A glass plating cell stands on a hot plate. This removable part steadies it from a column beside it. Datum: the cell's axis, at the floor of a notch in the column; mm.

- Glass: 76 across, with an 83 flange whose underside is at 34. A closing ring, 87 across, surrounds the flange from 32.5 up and may hang 1.2 lower. Glass and ring lift straight out; wet hands must find the way back in.
- Column: faces at radii 72.7 and 103.3, top at 38. Its notch spans ±17.5° about the axis and widens upward by 4° a side.
- Two 8 mm pins stand 32 high in the notch, 88 from the axis along the notch's middle line and 15 either side of that line.
- A hand may press 50 N on the far rim.
- It lifts out by hand for cleaning. Warm vapour and salt drips.
- Yearly need: 150.

The shape is a ring with a hollow tail, awkward to machine and too few for a mould, so I print it in PA12, which tolerates warmth and salt.

The bore is 77.2 mm, 0.6 mm of play a side, enough to guide the glass without gripping it. Above it a cone opens to 88.4 mm. It leads the glass in and leaves 0.7 mm round the closing ring.

The tail fills the notch with 0.4 mm of clearance, and the notch's taper leads it in as it drops. The pins centre it, with 0.05 mm of play a side, and keep it from tipping, in 8.1 mm reamed bores 33 mm deep. 50 N on the far rim acts 133 mm away, so each bore sees 6 × 3325 / (8 × 32²) = 2.4 MPa.

Underneath it is hollowed to 3 mm walls, 2.3 mm at the shoulders' flanks, with a 14 mm boss round each bore and ribs that tie the bosses to the collar and to the tail's end. Shoulders beside the tail and shallow flutes round the collar give wet fingers a hold.

The part in CadQuery (millimetres):

```python
"""Holder. It stays in for the run, and is lifted off its pins by the shoulders beside its tail. The notch's floor is at z = 212 here, and the column lies toward +x."""

import math
import cadquery as cq

WALL = 4
DRAFT = 0.55
DRAFT_Z = 160
SEAM = 0.4
COLUMN_R0 = 72
COLUMN_R1 = 104
COLUMN_HALF = 47
COLUMN_TOP = 250
NOTCH_HALF, NOTCH_Z, NOTCH_DRAFT, TAIL_ROUND = 17.5, 212, 4, 2
GUIDE_L = 60
GUIDE_SUNK = 28
GUIDE_R = 88
GUIDE_Y = 15
GUIDE_BORE, GUIDE_BOSS_D, RIB_T = 8.1, 14, 2.5
COLLAR_R, COLLAR_MOUTH_R, COLLAR_RIBS, COLLAR_RIB_STEP, COLLAR_RIB_TOP, COLLAR_ROUND = 46, 44.2, 31, 8, 245, 1
COLLAR_BORE_R, COLLAR_CONE_Z, HOLDER_WALL = 38.6, 245, 3  # a cone leads the glass into the bore, which guides it


def drafted(z):
    """How far the column's faces lean in at that height."""
    return (z - DRAFT_Z) * math.tan(math.radians(DRAFT))


def polar(r, angle):
    return r * math.cos(math.radians(angle)), r * math.sin(math.radians(angle))


def sector(r0, r1, half, inset, height):
    """Part of a ring about +x, its flanks moved in by inset, standing on the notch's floor."""
    x0, y0 = polar(r0, half - math.degrees(math.asin(inset / r0)))
    x1, y1 = polar(r1, half - math.degrees(math.asin(inset / r1)))
    return (
        cq.Workplane(bottom)
        .moveTo(x0, -y0)
        .lineTo(x1, -y1)
        .threePointArc((r1, 0), (x1, y1))
        .lineTo(x0, y0)
        .threePointArc((r0, 0), (x0, -y0))
        .close()
        .extrude(height)
    )


def notch_wedge(inset=0):
    """The room for the holder's tail: a wedge about the cell axis that widens upward."""
    x, y = polar(2 * COLUMN_R1, NOTCH_HALF)
    wires = []
    for z in (NOTCH_Z, COLUMN_TOP + WALL):
        apex = (inset - (z - NOTCH_Z) * math.tan(math.radians(NOTCH_DRAFT))) / math.sin(math.radians(NOTCH_HALF))
        wires.append(cq.Wire.makePolygon([(apex, 0, z), (apex + x, -y, z), (apex + x, y, z)], close=True))
    return cq.Workplane(obj=cq.Solid.makeLoft(wires, True))


GUIDES = [(GUIDE_R, -GUIDE_Y), (GUIDE_R, GUIDE_Y)]

height = COLUMN_TOP - NOTCH_Z
bottom, lean = cq.Plane.XY(origin=(0, 0, NOTCH_Z)), drafted(NOTCH_Z + height / 2)

tail = (
    sector(COLLAR_R, COLUMN_R1 - lean, COLUMN_HALF, 0, height)
    .intersect(notch_wedge(SEAM))
    .faces("<Z")
    .edges("%LINE")
    .fillet(TAIL_ROUND)  # leads the tail into its notch
)

holder = (
    cq.Workplane(bottom)
    .circle(COLLAR_R)
    .extrude(height)
    .union(sector(COLLAR_BORE_R, COLUMN_R0 + lean - SEAM, COLUMN_HALF, lean, height))
    .union(tail)
    .faces(">Z")
    .edges()
    .fillet(COLLAR_ROUND)
)

bore = (
    cq.Workplane("XZ")
    .polyline([
        (0, NOTCH_Z),
        (COLLAR_BORE_R, NOTCH_Z),
        (COLLAR_BORE_R, COLLAR_CONE_Z - COLLAR_MOUTH_R + COLLAR_BORE_R),
        (COLLAR_MOUTH_R, COLLAR_CONE_Z),
        (COLLAR_MOUTH_R, COLUMN_TOP),
        (0, COLUMN_TOP),
    ])
    .close()
    .revolve(360, (0, 0, 0), (0, 1, 0))
)
holder = holder.cut(bore)

# grip ribs
rib_span = (COLLAR_RIBS - 1) * COLLAR_RIB_STEP
grip = (
    cq.Workplane(bottom)
    .polarArray(COLLAR_R + 2.2, 180 - rib_span / 2, rib_span, COLLAR_RIBS)
    .circle(3)
    .extrude(COLLAR_RIB_TOP - NOTCH_Z)
)
holder = holder.cut(grip)

# hollow from below
depth = height - HOLDER_WALL
hollow = (
    sector(COLLAR_MOUTH_R + HOLDER_WALL, COLUMN_R0 - SEAM - HOLDER_WALL, COLUMN_HALF, HOLDER_WALL, depth)
    .union(sector(COLLAR_MOUTH_R + HOLDER_WALL, COLUMN_R1 - lean - HOLDER_WALL, NOTCH_HALF, SEAM + HOLDER_WALL, depth))
    .cut(cq.Workplane(bottom).pushPoints(GUIDES).circle(GUIDE_BOSS_D / 2).extrude(depth))
    .cut(cq.Workplane(bottom).pushPoints(GUIDES).rect(COLUMN_R1, RIB_T).extrude(depth))
)
holder = holder.cut(hollow)

underside = cq.Plane(origin=(0, 0, NOTCH_Z), xDir=(1, 0, 0), normal=(0, 0, -1))
result = (
    holder.copyWorkplane(cq.Workplane(underside))
    .pushPoints(GUIDES)
    .cskHole(GUIDE_BORE, GUIDE_BORE + 2, 90, GUIDE_L - GUIDE_SUNK + 1)
)
```
